Two 5 mm and two 4 mm lines run through an aluminium tube that turns with a robot's forearm, inside its hollow gear. Where they leave it they bend and twist through 200 degrees either way, for years, over the tube's sharp end. Protect them there.

The tube is 18 mm outside and 15.5 inside. Measured from its end, a groove 0.4 mm deep runs round it from 7 to 9.5 mm. At 10.5 mm the screw heads of a fast pulley begin, and nothing may touch them. The tube is pushed through a 19 mm shaft first, so your part is added afterwards, by hand and from behind, in a narrow housing. It must not come off by itself. Some gear grease may be about. One per robot, 800 robots a year.

The lines need a smooth, slippery edge, and the part must clip on without tools. Acetal does both: it slides well, stands grease and is springy enough for snap fingers. At 800 a year it is turned from rod and slit, with no mould to pay for.

The nose stands 4 mm past the tube and is 22 mm across. Its 15.1 mm mouth is slightly smaller than the tube's bore, so the lines never touch the metal edge, and a 2 mm chamfer eases their bend.

The socket, 18.1 mm inside, grips 9 mm of the tube and stays 1.5 mm short of the pulley's screws. Six slits, 2.5 mm wide and 7.5 long, divide it into fingers 1.2 mm thick. Their barbs, 17.3 mm across, drop into the groove. Each finger bends out by 0.35 mm on the way, a strain of 2 to 3 %, which acetal stands for the few times that the part is fitted.

CAD program (FreeCAD, mm):

```python
"""J4 guide funnel."""

import FreeCAD as App
import Part
from FreeCAD import Vector

LEAD = 0.5  # lead-in chamfer
J4_TUBE = (18, 15.5)
FUNNEL, FINGERS = (9, 4, 2), (6, 1.2, 2.5, 7.5)  # on a tube's free end: length on it and beyond it, wall; its fingers: number, wall, slit, length
SNAP_GROOVE, SNAP_PLAY = (7, 2.5, 0.4), 0.05  # in which the fingers catch: from the tube's end, width, depth


def slit(angle, start, end, width, top, depth):
    """Through a wall, and as wide as its cutter."""
    cutter = Part.makeBox(end - start, width, depth, Vector(start, -width / 2, top - depth))
    return cutter.rotated(Vector(0, 0, 0), Vector(0, 0, 1), angle)


def turned(*profile):
    """A turned blank from (diameter, z) points, out along the outside and back through the bore; a third number chamfers that corner."""
    points = []
    for k, (d, z, *edge) in enumerate(profile):
        corner = Vector(d / 2, 0, z)
        if edge:
            for near in (profile[k - 1], profile[(k + 1) % len(profile)]):
                way = (Vector(near[0] / 2, 0, near[1]) - corner).normalize()
                points.append(corner + way * edge[0])
        else:
            points.append(corner)
    section = Part.Face(Part.makePolygon(points + points[:1]))
    return section.revolve(Vector(0, 0, 0), Vector(0, 0, 1), 360)


(d, bore_d), (grip, nose, t), (count, finger, gap, length), (at, _, deep) = J4_TUBE, FUNNEL, FINGERS, SNAP_GROOVE
socket, barb, mouth = d + 2 * SNAP_PLAY, d - 2 * (deep - SNAP_PLAY), bore_d - 0.4

funnel = turned(
    (barb, grip, LEAD),
    (socket + 2 * finger, grip, 0.2),
    (socket + 2 * finger, 0),
    (d + 2 * t, 0),
    (d + 2 * t, -nose, LEAD),
    (mouth, -nose, t),
    (mouth, 0, 0.2),
    (socket, 0),
    (socket, at + SNAP_PLAY),
    (barb, at + SNAP_PLAY),
)
funnel = funnel.cut([slit(angle, d / 2 - gap, d / 2 + gap, gap, grip, length) for angle in range(0, 360, 360 // count)])

result = funnel
Part.show(result)
```
